- Purpose: melts one ABS stud, 2 mm thick and standing 1.2 mm out of a steel insert, into a round head that holds the insert.
- Mounting: a copper holder, with a 5.1 mm counterbore 3 mm deep, then an M4 thread 8.2 mm deep.
- The working end lies 22 mm below the holder's face.
- The nearest tip stands 14.6 mm away, centre to centre.
- It must be replaceable singly, from below.
- Load up to 58 N along its axis, at about 235 °C, once every cycle.
- Melted plastic must not stick to it.
- Six to a machine, 120 a year.

The head's shape comes first. A cup of 1.5 mm radius and 1 mm depth holds π x 1² x 3.5 / 3 = 3.7 mm³, which is about what 1.2 mm of a 2 mm stud supplies. Its mouth is 2.8 mm wide and leaves 0.4 mm around the stud for error.

The tip is turned from pre-hardened 42CrMo4, which keeps the cup's rim sharp in use. A baked PTFE coat releases the plastic.

The body is 5 mm thick and narrows to 4 mm over the last 6 mm. Its shoulder sits on the counterbore's floor, so the thread only holds: 58 N on 7 mm² is 8 MPa, which copper bears. A relief groove behind the shoulder lets it seat fully. Two flats, 4 mm across and just above the nose, take a spanner from below.

The part in build123d (millimetres):

```python
"""Staking tip, nose down: z = 0 is its working end, and the holder's face is at z = 22."""

from build123d import *

ON = (Align.CENTER, Align.CENTER, Align.MIN)
SIDES = (-1, 1)
SMALL_CHAMFER = 0.3
TIP_D, TIP_L, TIP_NOSE_D, TIP_NOSE_L = 5, 25, 4, 6
TIP_THREAD = 4
TIP_THREAD_L = 7
TIP_RELIEF_D = 3.1
TIP_RELIEF_L = 1.5
TIP_FLAT_L = 4
TIP_CUP_R, TIP_CUP_DEPTH = 1.5, 1  # forms the rivet head


def turned(*profile, mode=Mode.ADD):
    """Revolves a profile of (radius, z) about the z axis into the part that is being built."""
    with BuildSketch(Plane.XZ) as half:
        Polygon(*profile, align=None)
    revolve(half.sketch, Axis.Z, mode=mode)


with BuildPart() as tip:
    turned((0, 0), (TIP_NOSE_D / 2, 0), (TIP_NOSE_D / 2, TIP_NOSE_L), (TIP_D / 2, TIP_NOSE_L + (TIP_D - TIP_NOSE_D) / 2),
           (TIP_D / 2, TIP_L), (TIP_RELIEF_D / 2, TIP_L), (TIP_RELIEF_D / 2, TIP_L + TIP_RELIEF_L),
           (TIP_THREAD / 2, TIP_L + TIP_RELIEF_L), (TIP_THREAD / 2, TIP_L + TIP_THREAD_L), (0, TIP_L + TIP_THREAD_L))
    chamfer(tip.edges().sort_by(Axis.Z)[-1], SMALL_CHAMFER)
    with Locations(*[(0, s * (TIP_NOSE_D + TIP_D) / 2, TIP_NOSE_L) for s in SIDES]):
        Box(TIP_D, TIP_D, TIP_FLAT_L, align=ON, mode=Mode.SUBTRACT)  # spanner flats
    with Locations((0, 0, TIP_CUP_DEPTH - TIP_CUP_R)):
        Sphere(TIP_CUP_R, mode=Mode.SUBTRACT)

result = tip.part
```
